Fitters turn this handle with one hand, sometimes in gloves, to feed and burnish a pipe flare. It must pass up to 8 N·m in either direction to a hardened steel ratchet ring that sits in its middle and never comes out.

Datum: the ring's lower end. The ring is 16.3 mm long and 28 mm in diameter with a knurled band, stepped down to 26.5 mm over the last 2 mm at each end. Its end faces run against a steel shoulder below and a circlip above, and the handle must touch neither. A 29 mm hub turns below, from 6.5 mm under the datum.

The handle may sweep a circle of up to 125 mm, so that the tool still fits its case. Nothing else is near the grips.

It will be dropped, oiled and left in a cold van. 8,000 a year.

Gripping the ring for good is easiest if the handle is moulded round it. PA6-GF30 is stiff, tough and resists oil. The plastic fills the knurl and closes over the ring's stepped ends. The boss starts 0.2 mm above the ring's lower end and stops 0.4 mm short of its top, so that only steel rubs.

Two wings span 111 mm. With the hand's force at a radius of 45 mm, 8 N·m is 89 N on each wing and gives less than 15 MPa at the root. They are 10.5 mm thick, with 3.5 mm radii for the palm, and droop at their ends.

Solid wings would sink and warp, so a slot about 3.2 mm wide cores each from below. It leaves side walls of about 2.6 to 3.7 mm and a 4 mm roof, close to the boss's 4 mm round the ring. The mould parts in the plane of the wings; a slide from below forms the cores and carries the ring.

CAD program (CadQuery, mm):

```python
"""Handle."""

import cadquery as cq

RING_L = 16.3
RING_D = 28
RING_END_D = 26.5
RING_END_L = 2
BOSS_D, WING_T, WING_EDGE, WING_CORNER, BLEND = 36, 10.5, 3.5, 8.5, 3
WING = [(12, 4), (52, -9), (58, 15), (12, 15)]
PANEL, PANEL_DEPTH = [(26.5, 5), (48, -3), (51.5, 11), (26.5, 11)], 0.8
CORE_FROM, CORE_TO, CORE_TOP, CORE_W = 16.5, 52, 11, 3.2  # keeps the walls even


def ring_body():
    """The ring's outside; its band is knurled, to key into the handle."""
    end, r, top = RING_END_D / 2, RING_D / 2, RING_L - RING_END_L
    return (
        cq.Workplane("XZ")
        .moveTo(0, 0)
        .lineTo(end, 0)
        .lineTo(end, RING_END_L - 0.4)
        .tangentArcPoint((end + 0.4, RING_END_L), relative=False)
        .lineTo(r, RING_END_L)
        .lineTo(r, top)
        .lineTo(end, top)
        .lineTo(end, RING_L)
        .lineTo(0, RING_L)
        .close()
        .revolve(360, (0, 0, 0), (0, 1, 0))
    )


def boss():
    """The round middle of the handle."""
    low, high = 0.2, RING_L - 0.4
    profile = (
        cq.Sketch()
        .polygon([
            (0, low),
            (RING_END_D / 2, low),
            (BOSS_D / 2, low + 0.6),
            (BOSS_D / 2, high - 0.6),
            (RING_END_D / 2, high),
            (0, high),
            (0, low),
        ])
        .vertices(cq.NearestToPointSelector((BOSS_D / 2, low + 0.6, 0)))
        .fillet(2.5)
        .reset()
        .vertices(cq.NearestToPointSelector((BOSS_D / 2, high - 0.6, 0)))
        .fillet(1.5)
        .reset()
    )
    return cq.Workplane("XZ").placeSketch(profile).revolve(360, (0, 0, 0), (0, 1, 0))


def wing():
    """The wing on +x, drafted both ways from its middle plane."""
    outline = cq.Sketch().polygon([*WING, WING[0]]).vertices("not <X").fillet(WING_CORNER)
    front = (
        cq.Workplane("XZ")
        .placeSketch(outline)
        .extrude(WING_T / 2, taper=2)
        .faces("<Y").edges("not <X").fillet(WING_EDGE)
    )
    return front.union(front.mirror("XZ"))


def is_wing_root(edge):
    """True for the edges where a wing meets the boss."""
    c = edge.Center()
    return edge.geomType() != "CIRCLE" and 14 < abs(c.x) < BOSS_D / 2 + 0.1 and abs(c.y) > 0.01


def handle_skin():
    """Boss and wings, before the ring and the cores are taken out."""
    right = wing()
    handle = boss().union(right).union(right.mirror("YZ"))
    handle = handle.edges().filter(is_wing_root).fillet(BLEND)

    recess = cq.Sketch().polygon([*PANEL, PANEL[0]]).vertices().fillet(2)
    panel = (
        cq.Workplane("XZ")
        .workplane(offset=WING_T / 2 - PANEL_DEPTH)
        .placeSketch(recess)
        .extrude(2, taper=-25)
    )
    for side in (panel, panel.mirror("XZ")):
        handle = handle.cut(side).cut(side.mirror("YZ"))
    return handle


def wing_core():
    return (
        cq.Workplane("XY", origin=((CORE_FROM + CORE_TO) / 2, 0, CORE_TOP))
        .slot2D(CORE_TO - CORE_FROM, CORE_W)
        .extrude(-40, taper=-1)
    )


core = wing_core()
result = handle_skin().cut(ring_body()).cut(core).cut(core.mirror("YZ"))
```
